A motor swings a lever through a toothed sector, and this is the gear on the motor's side. The sector has 189 teeth to the full circle, module 0.5, 20° pressure angle; the axes are 51.75 mm apart. Measured forward from the frame's front face, the sector's teeth lie between 1.2 and 2.2 mm. The gear sits on a 6.8 mm hub whose face is at 1.3 mm and which has two M1.6 threads, opposite each other on a 2.3 mm radius. The 2 mm motor shaft reaches to 3.3 mm and should centre the gear. The screws are 4 mm long, with 2.5 mm heads, and may enter the hub by up to 1.6 mm.

Expect 1.9 N at the teeth in steady pressing, 2.6 N at motor stall and knocks of about 13 N, 10,000 times an hour, on a film of grease. Make 1,000 a year.

The axis distance leaves 18 teeth: 2 x 51.75 / 0.5 - 189. That makes the gear 10 mm over the tips.

Only 0.9 mm of its width meets the sector, so the 13 N knock gives about 13 / (0.9 x 0.5 x 0.3) = 96 MPa at the tooth root. Wear matters more, because the same few teeth work at every stroke. I use 42CrMo4, hobbed on its bore and then hardened.

The width is 2.4 mm, which lets the 4 mm screws enter the hub by 1.6 mm and gives the shaft 2 mm of bore to centre on. The two 1.8 mm screw holes leave 0.4 mm to the bore and about 0.7 mm to the root circle. I line them up with teeth instead of gaps, where there is most metal outside them.

The part in FreeCAD (millimetres):

```python
"""Pinion. Z runs forward from its face on the hub, which lies 1.3 mm in front of the frame's front face."""

from math import acos, cos, degrees, pi, radians, sin, tan

import FreeCAD as App
import Part
from FreeCAD import Vector

M16 = 1.6
CLEAR = {M16: 1.8}
LEAD_IN = 0.2
MODULE, PRESSURE_ANGLE, BACKLASH = 0.5, 20, 0.03
PINION_TEETH = 18
FEED_SHAFT = 2
PINION_WIDTH = 2.4
PINION_SCREW_R = 2.3
PINION_SCREW_ANGLE = -20  # from a tooth


def polar(radius, angle):
    return Vector(radius * cos(radians(angle)), radius * sin(radians(angle)), 0)


PINION_D = MODULE * (PINION_TEETH + 2)
PINION_SCREWS_AT = [polar(PINION_SCREW_R, PINION_SCREW_ANGLE + a) for a in (0, 180)]


def tooth_space(teeth):
    """One involute tooth space on the X axis, open past the tips."""
    alpha, pitch_r = radians(PRESSURE_ANGLE), MODULE * teeth / 2
    base_r, root_r, out_r = pitch_r * cos(alpha), pitch_r - 1.25 * MODULE, pitch_r + 1.1 * MODULE

    def half_angle(r):
        roll = acos(min(base_r / r, 1))
        return degrees((pi * MODULE / 2 + BACKLASH) / (2 * pitch_r) - (tan(alpha) - alpha) + tan(roll) - roll)

    start_r = max(base_r, root_r)
    radii = [start_r + (out_r - start_r) * k / 5 for k in range(6)]
    sides = []
    for side in (1, -1):
        flank = [polar(r, side * half_angle(r)) for r in radii]
        edges = []
        if root_r < base_r:
            edges.append(Part.LineSegment(polar(root_r, side * half_angle(root_r)), flank[0]).toShape())
        curve = Part.BSplineCurve()
        curve.interpolate(flank)
        edges.append(curve.toShape())
        edges.append(Part.LineSegment(flank[-1], Vector(out_r + MODULE, 0, 0)).toShape())
        sides.append(edges)
    root = Part.Arc(polar(root_r, half_angle(root_r)), Vector(root_r, 0, 0), polar(root_r, -half_angle(root_r)))
    # Out along one flank, back along the other and closed by the root
    return Part.Face(Part.Wire(sides[0] + sides[1][::-1] + [root.toShape()]))


Z = Vector(0, 0, 1)
space = tooth_space(PINION_TEETH).extrude(Z * PINION_WIDTH)
spaces = [space.rotated(Vector(), Z, (k + 0.5) * 360 / PINION_TEETH) for k in range(PINION_TEETH)]
screws = [Part.makeCylinder(CLEAR[M16] / 2, PINION_WIDTH, p) for p in PINION_SCREWS_AT]
bore = Part.makeCylinder(FEED_SHAFT / 2, PINION_WIDTH)
lead_in = Part.makeCone(
    FEED_SHAFT / 2, FEED_SHAFT / 2 + LEAD_IN / 2, LEAD_IN / 2, Vector(0, 0, PINION_WIDTH - LEAD_IN / 2)
)

# The blank is turned so that its seam falls in a tooth space
pinion = Part.makeCylinder(PINION_D / 2, PINION_WIDTH).rotated(Vector(), Z, 180 / PINION_TEETH)
pinion = pinion.cut(spaces).cut(screws).cut(bore).cut(lead_in)

result = pinion
Part.show(result)
```
